The last joint of a robot thumb has no motor. A short link from the thumb's first bone to the heel of its tip makes it bend with the others, and this note is for that link.

- The two pins are 16.4 mm apart. That distance fixes how far the tip curls, so it must hold from hand to hand.
- Each pin is a brass bush of 2.97 mm diameter that turns in the link. Its flange and the neighbouring screw head leave 1.6 mm for the link's thickness.
- The load is about 11 N when the thumb is blocked, in pull or push.
- The link is exposed, gets touched by pupils, and swings with every grip.

Expect 1,000 a year. There is no money for a die.

With 1.6 mm between the clamped faces, the link can be 1.5 mm thick and still run free. At that thickness I want metal round the pins: stainless steel 304 needs no coating that would wear off in the eyes or under pupils' fingers.

The profile is laser-cut. A laser edge is no bearing surface, so both eyes are drilled and reamed to 3 mm in one jig, which also holds the 16.4 mm spacing. They run with 0.03 mm of play. Eyes of 2.6 mm radius leave 1.1 mm of wall.

The bar is 3 mm wide and bowed 1.6 mm off the line between its eyes. At 11 N the bow adds 11 x 1.6 = 17.6 N mm on 2.25 mm³, or 7.8 MPa, plus 2.4 MPa direct. Tumbling rounds the edges.

CAD program (CadQuery, mm):

```python
"""Thumb tip link."""

import math
import cadquery as cq

LINK_T = 1.5
LINK_HOLE = 3
TIP_LINK_W = 3
LINK_EYE_R = 2.6
TIP_LINK_R = 9
THUMB_TIP_LINK_L = 16.4
THUMB_TIP_LINK_CROWN = (8.2, 1.6)


def wrap(circles):
    """A closed outline that runs counter-clockwise round circles (x, y, radius); a negative radius makes a hollow."""
    normals = [math.atan2(b[1] - a[1], b[0] - a[0]) - math.acos((a[2] - b[2]) / math.dist(a[:2], b[:2]))
               for a, b in zip(circles, circles[1:] + circles[:1])]
    outline = cq.Workplane("XY")
    for i, ((x, y, r), come, go) in enumerate(zip(circles, normals[-1:] + normals[:-1], normals)):
        turn = (go - come) % math.tau if r > 0 else -((come - go) % math.tau)
        start, middle, end = [(x + r * math.cos(come + k * turn), y + r * math.sin(come + k * turn)) for k in (0, 0.5, 1)]
        outline = outline.lineTo(*start) if i else outline.moveTo(*start)
        outline = outline.threePointArc(middle, end)
    return outline.close()


def tip_link(length, crown):
    """A link along x from the first bone to the tip's heel, bowed toward the back of the thumb."""
    centre = (crown[0], crown[1] - TIP_LINK_R)
    circles = [(0, 0, LINK_EYE_R), (*centre, TIP_LINK_W / 2 - TIP_LINK_R), (length, 0, LINK_EYE_R), (*centre, TIP_LINK_W / 2 + TIP_LINK_R)]
    return (
        wrap(circles)
        .extrude(LINK_T)
        .faces(">Z")
        .workplane(origin=(0, 0, LINK_T))
        .pushPoints([(0, 0), (length, 0)])
        .hole(LINK_HOLE)
    )


result = tip_link(THUMB_TIP_LINK_L, THUMB_TIP_LINK_CROWN)
```
